Design the output of a model servo, 10,000 a year. It turns 60 degrees each way and stalls at 0.36 N m, with 36 N sideways from the arm. Heights are from the deck's ledge.

Its bearings have bores of 3 mm (−2.9 to −0.9) and 4 mm (3.9 to 5.9). A 9-tooth pinion, module 0.3, shift +0.25, 25 degrees, drives it from an axis 4.65 mm away at 2.44:1, with teeth from 1.1 to 2.45. Above them a 6.6 mm wheel on that axis turns between 2.45 and 3.6. The room round the output is 7.2 mm across. Below the ledge a deck track, radius 1.93 to 3.05, 240 degrees long and open from 0.3 down to −0.9, must stop it at 90 degrees each way. A potentiometer blade, 1.1 mm wide and 1 long, enters from below. Arms have a 15-tooth, 3.9 mm serration and an M2 screw, and need 2 mm of height above the cover, whose top is at 6.5. The shop hobs module 0.3.

The passing wheel reaches within 1.35 mm of this axis, so the shaft needs a 2.4 mm waist between gear and upper bearing. At stall it twists there with 130 MPa. The teeth push with 120 N and the arm with 36 N, which together bend the waist's lower end with up to 165 MPa. Combined, that is an equivalent stress of 280 MPa, which case-hardened 16MnCr5 carries.

Serration, lug and slot are awkward to cut on so small a part, and at 10,000 a year a mould can form them. The piece is metal injection moulded, then tapped, hobbed, hardened and ground on its journals.

The gear has 22 teeth and is 7 mm across, 0.1 mm clear of its room. The stop lug under it is 60 degrees wide, which leaves 90 degrees each way in the track. Its radius of 2.8 mm stays inside the gear's root at 2.85 mm, so the hob runs past it.

A collar of 4.5 mm locates the upper bearing. The journals are 0.005 mm over the bearing bores for a light press. The slot is 1.05 mm wide and grips the 1.1 mm blade without play.

CAD program (build123d, mm):

```python
"""Output shaft. Stop lug, gear, waist, journals and spline in one piece; z = 0 is the deck's ledge."""

import math
from collections import namedtuple
from build123d import *

Teeth = namedtuple("Teeth", "module count shift tip thinning")
PRESSURE_ANGLE = 25  # gives the 9-tooth pinions thick roots without undercut
OUTPUT_GEAR = Teeth(0.3, 22, -0.25, 7, 0.005)
END_PLAY = 0.1
JOURNAL_PRESS = 0.005
Bearing = namedtuple("Bearing", "bore outside width wall ball")
LOWER_BEARING = Bearing(3, 7, 2, 0.45, 1.3)
UPPER_BEARING = Bearing(4, 7, 2, 0.3, 1)
LOWER_JOURNAL_D, UPPER_JOURNAL_D = LOWER_BEARING.bore + JOURNAL_PRESS, UPPER_BEARING.bore + JOURNAL_PRESS  # within m5
HUB_D, HUB_FROM = 3.6, -0.9
SHAFT_FOOT = HUB_FROM - LOWER_BEARING.width
GEAR_FROM, GEAR_TO = 0.9, 2.3
WAIST_D, WAIST_R, COLLAR_D, COLLAR_FROM, COLLAR_TO = 2.4, 0.1, 4.5, 3.75, 3.9  # the 6.6 mm wheel passes in the waist
JOURNAL_TO = COLLAR_TO + UPPER_BEARING.width
SPLINE_D, SPLINE_ROOT, SPLINE_TEETH, SPLINE_LAND = 3.9, 3.44, 15, 0.08  # the 15-tooth, 3.9 mm serration of sub-micro servo arms
SHAFT_TOP, SPLINE_CHAMFER = 9, 0.3
ARM_SCREW_D, ARM_SCREW_LEAD, ARM_THREAD_L, ARM_HOLE_L, ARM_SINK_D = 2, 0.4, 3.4, 4.2, 2.3  # M2 for the arm's screw
SLOT_W, SLOT_L = 1.05, 1.2  # grips the potentiometer's blade without play
STOP_ANGLE, STOP_R, STOP_EDGE, STOP_FROM = 60, 2.8, 0.3, -0.75
BOTTOM = (Align.CENTER, Align.CENTER, Align.MIN)


def level(z):
    return Plane.XY.offset(z)


def polar(radius, angle):
    return radius * math.cos(angle), radius * math.sin(angle)


def toothed(teeth, tight=0):
    """The outline of involute teeth with round roots, one tooth on +x."""
    pressure, pitch_r, step = math.radians(PRESSURE_ANGLE), teeth.module * teeth.count / 2, 2 * math.pi / teeth.count
    base_r, root_r, tip_r = pitch_r * math.cos(pressure), pitch_r - teeth.module * (1.25 - teeth.shift), teeth.tip / 2
    thickness = teeth.module * (math.pi / 2 + 2 * teeth.shift * math.tan(pressure)) - teeth.thinning - tight

    def half_angle(radius):
        roll = math.acos(min(base_r / radius, 1))
        return thickness / (2 * pitch_r) + math.tan(pressure) - pressure - math.tan(roll) + roll

    round_from = root_r * (1 + step / 2 - half_angle(root_r))
    foot_r = max(base_r, round_from)
    flank = [(r, half_angle(r)) for r in (foot_r, (foot_r + tip_r) / 2, tip_r)]
    foot, land = flank[0][1], flank[2][1]
    edges = []
    for middle in (k * step for k in range(teeth.count)):
        for side in (-1, 1):
            edges.append(Edge.make_three_point_arc(*(polar(r, middle + side * a) for r, a in flank)))
            if round_from < foot_r:
                edges.append(Edge.make_line(polar(round_from, middle + side * foot), polar(foot_r, middle + side * foot)))
        edges.append(Edge.make_three_point_arc(*(polar(tip_r, middle + a) for a in (-land, 0, land))))
        edges.append(Edge.make_three_point_arc(polar(round_from, middle + foot), polar(root_r, middle + step / 2), polar(round_from, middle + step - foot)))
    with BuildSketch() as outline:
        make_face(edges)
    return outline.sketch


def serration():
    """Straight flanks between narrow lands at tip and root; the grooves reach past the shaft's skin, which gives the tips their round."""
    step, tip, root = 2 * math.pi / SPLINE_TEETH, SPLINE_LAND / SPLINE_D, SPLINE_LAND / SPLINE_ROOT
    groove = [(UPPER_JOURNAL_D, tip), (SPLINE_D / 2, tip), (SPLINE_ROOT / 2, step / 2 - root)]
    groove += [(radius, step - angle) for radius, angle in reversed(groove)]
    with BuildSketch() as grooves:
        with PolarLocations(0, SPLINE_TEETH):
            Polygon(*(polar(*corner) for corner in reversed(groove)), align=None)
    return grooves.sketch


def sector(radius, angle, middle):
    """A slice of a disc about the direction middle."""
    with BuildSketch() as slice_:
        with BuildLine():
            arc = CenterArc((0, 0), radius, middle - angle / 2, angle)
            Polyline(arc @ 1, (0, 0), arc @ 0)
        make_face()
    return slice_.sketch


foot_r, journal_r, spline_r = LOWER_JOURNAL_D / 2, UPPER_JOURNAL_D / 2, SPLINE_D / 2
with BuildPart() as shaft:
    with BuildSketch(Plane.XZ) as half:
        Polygon((0, SHAFT_FOOT), (foot_r - SPLINE_CHAMFER / 2, SHAFT_FOOT), (foot_r, SHAFT_FOOT + SPLINE_CHAMFER), (foot_r, HUB_FROM), (HUB_D / 2, HUB_FROM),
                (HUB_D / 2, GEAR_TO), (WAIST_D / 2, GEAR_TO), (WAIST_D / 2, COLLAR_FROM), (COLLAR_D / 2, COLLAR_FROM), (COLLAR_D / 2, COLLAR_TO),
                (journal_r, COLLAR_TO), (journal_r, JOURNAL_TO), (spline_r, JOURNAL_TO + SPLINE_CHAMFER), (spline_r, SHAFT_TOP - SPLINE_CHAMFER),
                (spline_r - SPLINE_CHAMFER, SHAFT_TOP), (0, SHAFT_TOP), align=None)
        fillet([v for v in half.vertices() if math.isclose(v.X, WAIST_D / 2)], WAIST_R)
    revolve(axis=Axis.Z)
    extrude(level(JOURNAL_TO + END_PLAY) * serration(), amount=SHAFT_TOP, mode=Mode.SUBTRACT)
    extrude(level(GEAR_FROM) * toothed(OUTPUT_GEAR), amount=GEAR_TO - GEAR_FROM)
    with BuildSketch(level(STOP_FROM)) as lug:
        add(sector(STOP_R, STOP_ANGLE, 180))
        fillet(lug.vertices().sort_by(Axis.X)[:2], STOP_EDGE)
    extrude(amount=GEAR_FROM - STOP_FROM)
    with Locations((0, 0, SHAFT_TOP)):
        CounterSinkHole(ARM_SCREW_D / 2, ARM_SINK_D / 2, ARM_THREAD_L, 90)
        Hole((ARM_SCREW_D - ARM_SCREW_LEAD) / 2, ARM_HOLE_L)
    with Locations((0, 0, SHAFT_FOOT)):
        Box(HUB_D, SLOT_W, SLOT_L, align=BOTTOM, mode=Mode.SUBTRACT)

result = shaft.part
```
